In a drone's landing gear eight joints connect one tube at right angles to the side of another, 800 a year. The through tube is drawn, 30 mm outside give or take 0.3, with a 4.1 mm cross hole at the joint, square to both tubes. It can stay fixed for good. The side tube must come out for repair: its end is ground to 29.6 mm, stops 18 to 19 mm from the through tube's axis, and has a 5 mm cross hole 36 mm from that axis, parallel to the first. Landing with sideways drift may bend the joint with an estimated 56 N m. Mud and rain are normal.

The two tubes ask for two kinds of joint in one A356 investment casting, which at this number costs less than milling it from solid.

The run is 40 mm long and bored to 30.4 mm, so that drawn tube goes in with a gap for epoxy. A 4 mm pin first places and clocks the tee; then the epoxy is pressed in through a 3 mm hole at the back.

The branch is a clamp, 45 mm long from the run's axis, with a 27 mm seat bored to 29.65 mm. A slit and a cross cut 18 mm from the mouth free two jaws for an M4 pinch screw. A second 4 mm pin backs them; the tube's wider hole leaves the placing to the jaws.

The cut weakens the branch. Its ends run out in 6 mm holes to spread the stress, but I still estimate 184 MPa there at 56 N m. That is close to what this alloy bears in temper T6, and more than it bears as cast, so the casting must be heat-treated to T6, and the joint needs a load test.

CAD program (CadQuery, mm):

```python
"""Square tee."""

import math
import cadquery as cq

CLEAR = {3: 3.4, 4: 4.5, 5: 5.5, 6: 6.6, 8: 9, 10: 11}
LEAD_IN = 0.5  # chamfer on bores and spigots
TUBE_GAP = 0.4  # on the diameter, between the run's bore and drawn tube, which strays by 0.3; glass beads in the epoxy keep the gap even
PRESS = 0.02  # by which a pin's hole is under size
GEAR_D = 30
TEE_RUN_D, TEE_BRANCH_D, TEE_PORT, RUN_BORE = 37, 36, 25, GEAR_D + TUBE_GAP
CLAMP_BORE = 29.65
TEE_PIN_D = 4
GLUE_HOLE = 3
RUN, REACH, STOP = (-20, 20), 45, 18
EAR_L, EAR_W, EAR_H, EAR_ROUND, PINCH_BACK, PINCH_H = 19, 16, 25.5, 4, 9, 21
SLIT_W, SLIT_SAW, SLIT_BACK, SLIT_H = 1.5, 50, 7, 37
JAW_L = 18  # the slit ends in a cut across the clamp, which frees its two jaws
RELIEF_D, RELIEF_ANGLE = 6, 40  # each end of that cut runs out in a round hole, this far up from the pin, so that no crack starts there


def sin(degrees):
    return math.sin(math.radians(degrees))


JAW_ROOT = (CLAMP_BORE + TEE_BRANCH_D) / 4 * sin(RELIEF_ANGLE)  # the cut ends in the middle of its relief holes


def clamp_body():
    ear = (
        cq.Workplane("XY")
        .box(EAR_L, EAR_W, EAR_H)
        .edges("|Y")
        .fillet(EAR_ROUND)
        .translate((REACH - EAR_L / 2, 0, EAR_H / 2))
    )
    return cq.Workplane("YZ").circle(TEE_BRANCH_D / 2).extrude(REACH).union(ear)


def relief(side):
    """One of the two relief holes of the clamp."""
    return (
        cq.Workplane("XY")
        .cylinder(TEE_BRANCH_D / 2, RELIEF_D / 2)
        .translate((0, 0, TEE_BRANCH_D / 2))
        .rotate((0, 0, 0), (1, 0, 0), side * (90 - RELIEF_ANGLE))
        .translate((REACH - JAW_L - SLIT_W / 2, 0, 0))
    )


def clamp_room():
    """The port, the tube's seat, the slit, the cut behind the jaws with its reliefs, and the holes of the pin and the pinch screw."""
    bore = CLAMP_BORE / 2
    seat = (
        cq.Workplane("XY")
        .polyline([
            (0, 0),
            (REACH, 0),
            (REACH, bore + LEAD_IN),
            (REACH - LEAD_IN, bore),
            (STOP, bore),
            (STOP, TEE_PORT / 2),
            (0, TEE_PORT / 2),
        ])
        .close()
        .revolve(360, (0, 0, 0), (1, 0, 0))
    )
    slit = (
        cq.Workplane("XZ", origin=(REACH, 0, SLIT_H))
        .slot2D(2 * SLIT_BACK + SLIT_SAW, SLIT_SAW)
        .extrude(SLIT_W / 2, both=True)
    )
    jaw_cut = (
        cq.Workplane("XY")
        .box(SLIT_W, 2 * TEE_BRANCH_D, EAR_H, centered=(False, True, False))
        .translate((REACH - JAW_L - SLIT_W, 0, JAW_ROOT))
    )
    pin = (
        cq.Workplane("XZ", origin=(REACH - PINCH_BACK, 0, 0))
        .circle((TEE_PIN_D - PRESS) / 2)
        .extrude(TEE_BRANCH_D / 2 + 1, both=True)
    )
    pinch = cq.Workplane("XZ", origin=(REACH - PINCH_BACK, 0, PINCH_H))
    clearance = pinch.circle(CLEAR[4] / 2).extrude(-EAR_W / 2)
    thread = pinch.circle(4 / 2).extrude(EAR_W / 2)  # M4
    return (
        seat.union(slit)
        .union(jaw_cut)
        .union(relief(1))
        .union(relief(-1))
        .union(pin)
        .union(clearance)
        .union(thread)
    )


def tee_body():
    return (
        cq.Workplane("XY", origin=(0, 0, RUN[0]))
        .circle(TEE_RUN_D / 2)
        .extrude(RUN[1] - RUN[0])
        .union(clamp_body())
    )


def tee():
    low, high = RUN
    run_bore = (
        cq.Workplane("XZ")
        .polyline([
            (0, low),
            (RUN_BORE / 2 + LEAD_IN, low),
            (RUN_BORE / 2, low + LEAD_IN),
            (RUN_BORE / 2, high - LEAD_IN),
            (RUN_BORE / 2 + LEAD_IN, high),
            (0, high),
        ])
        .close()
        .revolve(360, (0, 0, 0), (0, 1, 0))
    )
    pin = cq.Workplane("XZ").circle((TEE_PIN_D - PRESS) / 2).extrude(TEE_RUN_D, both=True)
    glue_hole = cq.Workplane("YZ").circle(GLUE_HOLE / 2).extrude(-TEE_RUN_D)
    return tee_body().cut(run_bore).cut(pin).cut(glue_hole).cut(clamp_room())


result = tee()
```
